This is the foot of a spindle stand that must be adjustable in height, tilt, side and yaw, then locked. Measure from the carriage plate's top and from the stand's centre.

Four hollow levelling screws, M18 x 1 and 14 mm long, stand on the plate 92 mm to each side and 45 mm to front and rear. They must turn in your part and hold it 4 mm above the plate. M10 screws pass through them into the plate. Their washers, 28 mm across, must pull on your part and not on the levelling screws.

Two upright plates, 152 mm wide and 12.7 mm thick, are welded on top, centred 22 mm before and behind the middle. Side screws push on the left and right edges about 10 mm above the carriage. Their lugs stand 117 mm from the centre.

Load: 1,570 N down and 275 N m tipping forward. Sixty a year.

The thickness follows from the levelling screws. With a 4 mm gap below, a 12.7 mm plate has its top at 16.7 mm. The 14 mm screws therefore end 2.7 mm inside it, and the washers bear on the plate alone. The M18 x 1 threads still engage for 10 mm, or ten turns.

Tipping adds 275 / 0.09 / 2 = 1,530 N to each front screw, about 1,920 N with its share of the weight. The screws stand 16 mm outside the uprights' edges. That bends half the plate's width with 31 N m, or about 18 MPa in S235.

At 222 x 128 mm the plate leaves 10 mm of metal outside each thread and 6 mm to the side lugs for adjustment. It is laser cut with 6 mm corners, and the threads are tapped after welding.

The part in CadQuery (millimetres):

```python
"""Stand base, about the stand's centre; z = 0 is its underside, 4 mm above the carriage plate's top."""

import cadquery as cq

PL13 = 12.7
STAND_X = 92
STAND_ROW = 45
STAND_RIM = 19
LEVELLER_D = 18

result = (
    cq.Workplane("XY")
    .box(2 * (STAND_X + STAND_RIM), 2 * (STAND_ROW + STAND_RIM), PL13, centered=(True, True, False))
    .edges("|Z")
    .fillet(6)
    .faces(">Z")
    .workplane(origin=(0, 0, PL13))
    .rarray(2 * STAND_X, 2 * STAND_ROW, 2, 2)
    .hole(LEVELLER_D)  # M18 x 1
)
```
